Design the fixed heel piece on which a pedal's footboard hinges. Datum: the hinge axis, 11 mm above a 3 mm steel base plate, y toward the toe.

The board's knuckle is 34 mm wide and reaches 5.5 mm behind, above and below the axis; two screw bosses under it reach 8.5 mm below the axis. At rest the board rises 17.5° toward the toe; a stamp lowers it. A 6 mm hinge pin enters it from each side through a 686 ball bearing (6 × 13 × 5), and the bearings' middles are 62 mm apart.

The base has pairs of 5.5 mm holes at x ±18, and between them a slot with an M4 nut. In the middle setting these lie at y −23; the player moves the heel 10 mm either way with one M4 cap screw from above. The base ends at y −67.

The hinge takes 220 N at each stamp, and a player may stand on the heel with 600 N. It is seen and touched by the shoe. 6,000 a year.

A visible shape with cheeks, pegs and a hollow underside suits die casting, so the heel is A380, brushed on the outside.

Two cheeks, from 18.5 to 34 mm off centre, leave 37 mm for the 34 mm knuckle. The wall behind it leans back with the draft, from 7.5 mm behind the axis at the base to 7.8 mm at axis height. The knuckle's corners swing at 7.8 mm, but at the board's rest angle the upper one reaches only 6.9 mm back, about 1 mm clear. A board lifted by hand to 45° would all but touch. Bearing seats are bored to 12.99 mm for a light press, each against a lip with a 10.5 mm hole.

Two cast pegs, 5 mm thick and 2.7 mm long, drop into the base holes and end inside the sheet. They take the sideways load, so the single screw only clamps. Its head sits in a recess on 11 mm of metal. The recess is 4 mm deep at its middle, no more than the height of an ordinary cap head, whose rear edge would stand about 0.8 mm proud on the slope, under the shoe. So the screw is an M4 with a low head, 2.8 mm high, and a 3 mm socket (DIN 6912); its rear edge lies about 0.4 mm below the top. The commoner low head has a 2.5 mm socket, which the 3 mm key carried on the pedal doesn't fit.

The top slopes down to the rear for the shoe. Underneath, a pocket leaves 3 mm of roof and 3.3 to 5 mm of wall, with bosses over screw and pegs to carry a standing player.

The part in FreeCAD (millimetres):

```python
"""Heel. y runs from the hinge axis, but z from the floor, 3 below the base plate: the plate's top is at z 6, the axis at z 17."""

import math
import FreeCAD as App
import Part
from FreeCAD import Vector

PAD, SHEET = 3, 3
DECK = PAD + SHEET
HINGE_Z = 17
DRAFT, CORE_DRAFT, WALL = 1.5, 3, 3
HEEL_SCREW = -23  # M4 with a low head, DIN 6912
PEG_X = 18
PEG_HOLE = 5.5
HEEL_HALF, HEEL_R, NOTCH, HEEL_SEAT = 34, 8, 18.5, 17
HEEL_PLAN = [(22, -55, 5), (28.5, -47, 10), (32.5, -6.5)]
HEEL_CHEEKS = [(HEEL_HALF, -9, 1.5), (HEEL_HALF, 9.5, 2), (NOTCH, 9.5, 1.5), (NOTCH, -7.5, 1)]
HEEL_POCKET = [(20, -50, 5), (25, -45, 5), (29, -8.5, 2), (22, -8.5, 1), (22, -11, 1)]
HINGE_BEARING, HINGE_BEARING_X, HINGE_LIP = (6, 13, 5), 28.5, 10.5  # 686; its seat and lip


def mirrored(half):
    return half + [(-x, *rest) for x, *rest in reversed(half) if x]


def outline(points, z, inset=0):
    """A counterclockwise polygon, moved in by inset; a third number rounds that corner."""
    places = [Vector(p[0], p[1], z) for p in points]
    corners = []
    for i, (x, y, *radius) in enumerate(points):
        before = (places[i] - places[i - 1]).normalize()
        after = (places[(i + 1) % len(places)] - places[i]).normalize()
        inward = Vector(0, 0, 1).cross(before)
        turn = before.cross(after).z
        bend = turn / (1 + before.dot(after))  # tangent of half the turn
        corner = places[i] + (inward - before * bend) * inset
        if radius:
            r = math.copysign(radius[0], turn) - inset  # negative in a hollow corner
            start = corner - before * (r * bend)
            end = corner + after * (r * bend)
            center = start + inward * r
            middle = center + (corner - center).normalize() * abs(r)
            corners.append((start, middle, end))
        else:
            corners.append((corner,))

    edges = []
    for i, corner in enumerate(corners):
        if len(corner) == 3:
            edges.append(Part.Arc(*corner).toShape())
        edges.append(Part.LineSegment(corner[-1], corners[(i + 1) % len(corners)][0]).toShape())
    return Part.Wire(edges)


def core(at, along, d, depth, draft=DRAFT):
    """The tapered pin that leaves a hole in a casting or moulding."""
    return Part.makeCone(d / 2, d / 2 - depth * math.tan(math.radians(draft)), depth, Vector(*at), Vector(*along))


HEEL_CORES = [pin for s in (1, -1) for pin in (
    core((s * HEEL_HALF, 0, HINGE_Z), (-s, 0, 0), HINGE_BEARING[1] - 0.8, HEEL_HALF - HINGE_BEARING_X - 0.3),
    core((s * (HINGE_BEARING_X + 1), 0, HINGE_Z), (-s, 0, 0), HINGE_LIP, HINGE_BEARING_X + 1.5 - NOTCH))]
HEEL_BORE = HINGE_BEARING[1] - 0.01


def heel_side(lower=0):
    x = -HEEL_HALF - 1
    back = Vector(x, -60, 9.5 - lower)
    crest = Vector(x, -1, HINGE_Z + HEEL_R - lower)
    front = Vector(x, HEEL_R, HINGE_Z + 0.5 - lower)
    slope = Part.Arc(back, Vector(x, -28, 19.8 - lower), crest).toShape()

    # the nose runs on tangentially from the slope
    inward = (slope.Curve.Center - crest).normalize()
    chord = front - crest
    r = chord.dot(chord) / (2 * chord.dot(inward))
    center = crest + inward * r
    middle = center + ((crest + front) * 0.5 - center).normalize() * r
    nose = Part.Arc(crest, middle, front).toShape()

    base = Part.makePolygon([front, Vector(x, HEEL_R + 0.6, 0), Vector(x, -60, 0), back])
    side = Part.Wire([slope, nose, *base.Edges])
    return Part.Face(side).extrude(Vector(2 * (HEEL_HALF + 1), 0, 0))


def heel_block(plan, draft, lower=0):
    height = 20 - lower
    points = mirrored(plan)
    top = outline(points, DECK + height, height * math.tan(math.radians(draft)))
    block = Part.makeLoft([outline(points, DECK), top], True, True)
    return block.common(heel_side(lower)).Solids[0]


def crown_edges(block):
    """The edges of the curved top."""
    return [e for f in block.Faces if isinstance(f.Surface, Part.Cylinder) for e in f.Edges]


def heel_casting():
    heel = heel_block(HEEL_PLAN, DRAFT)
    edges = sorted(crown_edges(heel), key=lambda e: e.CenterOfMass.y)
    heel = heel.makeChamfer(1.8, edges[:-1])  # all but the front edge
    heel = heel.cut(Part.makeBox(80, 20, 80, Vector(-40, -8, -40)))
    heel = heel.fuse(heel_block(HEEL_CHEEKS, DRAFT)).removeSplitter()

    pocket = heel_block(HEEL_POCKET, CORE_DRAFT, WALL)
    for x, d in ((0, 13), (PEG_X, 8), (-PEG_X, 8)):
        pocket = pocket.cut(core((x, HEEL_SCREW, HINGE_Z + 5), (0, 0, -1), d, 20, CORE_DRAFT))
    pocket = pocket.Solids[0]
    heel = heel.cut(pocket.makeFillet(0.7, crown_edges(pocket)))

    for s in (1, -1):
        heel = heel.fuse(core((s * PEG_X, HEEL_SCREW, DECK), (0, 0, -1), PEG_HOLE - 0.5, SHEET - 0.3, 2))
    for pin in [*HEEL_CORES, core((0, HEEL_SCREW, HINGE_Z + 6), (0, 0, -1), 7.9, HINGE_Z + 6 - HEEL_SEAT, 2),
                core((0, HEEL_SCREW, DECK), (0, 0, 1), 5.3, HEEL_SEAT - DECK, 2)]:
        heel = heel.cut(pin)
    return heel


heel = heel_casting()
for s in (1, -1):
    heel = heel.cut(Part.makeCylinder(
        HEEL_BORE / 2, HEEL_HALF, Vector(s * HINGE_BEARING_X, 0, HINGE_Z), Vector(s, 0, 0)))

result = heel
Part.show(result)
```
